Carries a motor's magnet ring and drives the propeller; 1,500 a year. Heights in mm from the mounting face.

- Propeller face at 38: four M4 screws on a 23 circle, entering 6 to 9.
- Shaft: 16.04 seat up to 36.5, then a flange 17.6 wide and 1.4 thick, which takes the pull.
- Upper bearing: inner ring 15 to 17.9 diameter, top at 25; only this ring may be touched. Its fixed tube is 26.8 outside and ends at 24.7.
- Magnet ring: bore 112.1, outside 115.6, top at 25.5. Inside it, 30 magnets 8.6 wide, tops at 23, need even spacing.
- Fixed winding: up to 23.8, radius 53.3. It needs moving air.
- The rotor may sink 0.3.
- Loads: 6 N m, 168 N either way, 4,000 rpm.
- Rain from above.

Spigot, bearing land and shaft seat must run true together, so they are turned in one chucking from 7075-T6 bar. Blades, slots and comb are milled before anodising.

A pull passes from the boss into the shaft's flange, a push into the bearing ring. The roof carries only torque and the magnets' pull, so 1.5 mm is enough.

Pockets under the roof leave eight blades, 1.2 mm thick, which work as a fan. Each pocket has a 2 mm high slot through the rim, with about 11 mm of rim left between slots.

The spigot presses into the magnet ring with 0.08 mm on the diameter. Its lower edge is a comb with thirty gaps of 8.8 mm, which space the magnets and stop them at 23.

The roof is closed and the propeller's holes are blind, against water. A skirt reaches 1.2 mm down over the tube, 0.6 mm clear of it. The land, 17.8 mm across, touches only the inner ring.

The part in FreeCAD (millimetres):

```python
"""Rotor cap."""

from math import asin, cos, degrees, radians, sin

import FreeCAD as App
import Part
from FreeCAD import Vector

PITCH = {3: 0.5, 4: 0.7}
EDGE = 0.3  # broken edges and lead-ins
GLUE = 0.05  # bond line
BEARING_W = 5
UPPER_BEARING_Z = 20
UPPER_BEARING_TOP = UPPER_BEARING_Z + BEARING_W
STATOR_R = 53.3
POLES, AIR_GAP = 30, 0.5
MAGNET_W, MAGNET_T = 8.6, 2.2
MAGNET_Z, MAGNET_H = 11, 12
MAGNET_X = STATOR_R + AIR_GAP
RING_BORE_R = MAGNET_X + MAGNET_T + GLUE
ROTOR_R, RING_TOP = 57.8, 25.5
RING_PRESS = 0.08  # on the diameter
SPIGOT_BORE_R, COMB_H = 54.2, 1.5  # the comb's teeth space the magnets
COMB_GAP, COMB_Z = MAGNET_W + 0.2, MAGNET_Z + MAGNET_H - COMB_H
BLADES, BLADE_W, BLADE_ROOT_R, BLADE_CORNER = 8, 1.2, 20, 1.7
BLADE_Z, BLADE_TIP_R = 25.8, 54
CEILING_Z, ROOF_Z = 29, 30.5
BEVEL_R, BEVEL_Z = 53.5, 29.5
VENT_Z, VENT_H, VENT_PATH_R, VENT_CUTTER_D, VENT_SWEEP = 26.6, 2, 62.5, 25, 12  # air outlets
BOSS_R, BOSS_FOOT_R, BOSS_FOOT_Z, PROP_Z = 15.5, 26, 32, 38
SKIRT_BORE_R, SKIRT_Z = 14, 23.5  # keeps rain off the upper bearing
LAND_H, LAND_D = 0.5, 17.8  # the hub bears on the upper inner ring only
HUB_Z = UPPER_BEARING_TOP + LAND_H
PROP_HOLES, PROP_THREAD, PROP_CIRCLE = 4, 4, 23  # propeller hub 4 x M4 on 23
PROP_TAP_DEPTH, PROP_DRILL_DEPTH = 10, 11.1  # blind; a screw enters 6 at least and 9 at most
SEAT_D = 16
FLANGE_D = 17.6
FLANGE_Z = PROP_Z - 1.5
FLANGE_RECESS_D = FLANGE_D + 0.2
ORIGIN, AXIS = Vector(0, 0, 0), Vector(0, 0, 1)


def polar(r, angle, z=0):
    return Vector(r * cos(radians(angle)), r * sin(radians(angle)), z)


def ring_of(shape, count, start=0):
    """Copies of the shape, evenly spaced round the axis."""
    return [shape.rotated(ORIGIN, AXIS, start + k * 360 / count) for k in range(count)]


def window(radii, start, end, corner, height):
    """The opening between two radial bars, each given as (angle, width)."""
    middle = (start[0] + end[0]) / 2
    (a, b), (d, c) = [
        (polar(r, start[0] + degrees(asin(start[1] / 2 / r))), polar(r, end[0] - degrees(asin(end[1] / 2 / r))))
        for r in radii
    ]
    outline = Part.Wire([
        Part.LineSegment(a, d).toShape(),
        Part.Arc(d, polar(radii[1], middle), c).toShape(),
        Part.LineSegment(c, b).toShape(),
        Part.Arc(b, polar(radii[0], middle), a).toShape(),
    ])
    opening = Part.Face(outline).extrude(Vector(0, 0, height))
    return opening.makeFillet(corner, [e for e in opening.Edges if e.BoundBox.ZLength > height / 2])


def blade_pocket():
    return window((BLADE_ROOT_R, BLADE_TIP_R), (0, BLADE_W), (360 / BLADES, BLADE_W), BLADE_CORNER, CEILING_Z - BLADE_Z)


def vent():
    """An arc-shaped slot with round ends, centred on the x axis."""
    half, r = VENT_SWEEP / 2, VENT_CUTTER_D / 2
    inner, outer = VENT_PATH_R - r, VENT_PATH_R + r
    first_tip = polar(VENT_PATH_R, -half) + polar(r, -half - 90)
    last_tip = polar(VENT_PATH_R, half) + polar(r, half + 90)
    outline = Part.Wire([
        Part.Arc(polar(inner, -half), first_tip, polar(outer, -half)).toShape(),
        Part.Arc(polar(outer, -half), polar(outer, 0), polar(outer, half)).toShape(),
        Part.Arc(polar(outer, half), last_tip, polar(inner, half)).toShape(),
        Part.Arc(polar(inner, half), polar(inner, 0), polar(inner, -half)).toShape(),
    ])
    return Part.Face(outline).extrude(Vector(0, 0, VENT_H))


spigot_r, recess_r = RING_BORE_R + RING_PRESS / 2, FLANGE_RECESS_D / 2
section = [
    (SEAT_D / 2, UPPER_BEARING_TOP), (LAND_D / 2, UPPER_BEARING_TOP), (LAND_D / 2, HUB_Z), (SKIRT_BORE_R, HUB_Z),
    (SKIRT_BORE_R, SKIRT_Z), (BOSS_R, SKIRT_Z), (BOSS_R, BLADE_Z),
    (SPIGOT_BORE_R, BLADE_Z), (SPIGOT_BORE_R, COMB_Z),
    (spigot_r - EDGE, COMB_Z), (spigot_r, COMB_Z + EDGE), (spigot_r, RING_TOP),
    (ROTOR_R, RING_TOP), (ROTOR_R, BEVEL_Z), (BEVEL_R, ROOF_Z), (BOSS_FOOT_R, ROOF_Z), (BOSS_R, BOSS_FOOT_Z),
    (BOSS_R, PROP_Z - EDGE), (BOSS_R - EDGE, PROP_Z), (recess_r, PROP_Z), (recess_r, FLANGE_Z),
    (SEAT_D / 2 + EDGE, FLANGE_Z), (SEAT_D / 2, FLANGE_Z - EDGE),
]
outline = Part.makePolygon([Vector(r, 0, z) for r, z in section + section[:1]])
cap = Part.Face(outline).revolve(ORIGIN, AXIS, 360)

# The pockets leave eight fan blades, which spring from a ring round the hub
pocket = blade_pocket().translated(Vector(0, 0, BLADE_Z))
cap = cap.cut(ring_of(pocket, BLADES))

# An air outlet from each pocket
outlet = vent().translated(Vector(0, 0, VENT_Z))
cap = cap.cut(ring_of(outlet, BLADES, 180 / BLADES))

# A gap in the comb for each magnet
gap = Part.makeBox(4 * MAGNET_T, COMB_GAP, COMB_H, Vector(RING_BORE_R - 2 * MAGNET_T, -COMB_GAP / 2, COMB_Z))
cap = cap.cut(ring_of(gap, POLES))

# The propeller's holes are blind, so that no screw, water or threadlocker reaches the bearing
for radius, depth in (
    (PROP_THREAD / 2, PROP_TAP_DEPTH),
    ((PROP_THREAD - PITCH[PROP_THREAD]) / 2, PROP_DRILL_DEPTH),
):
    hole = Part.makeCylinder(radius, depth, Vector(PROP_CIRCLE / 2, 0, PROP_Z - depth))
    cap = cap.cut(ring_of(hole, PROP_HOLES))

result = cap
Part.show(result)
```
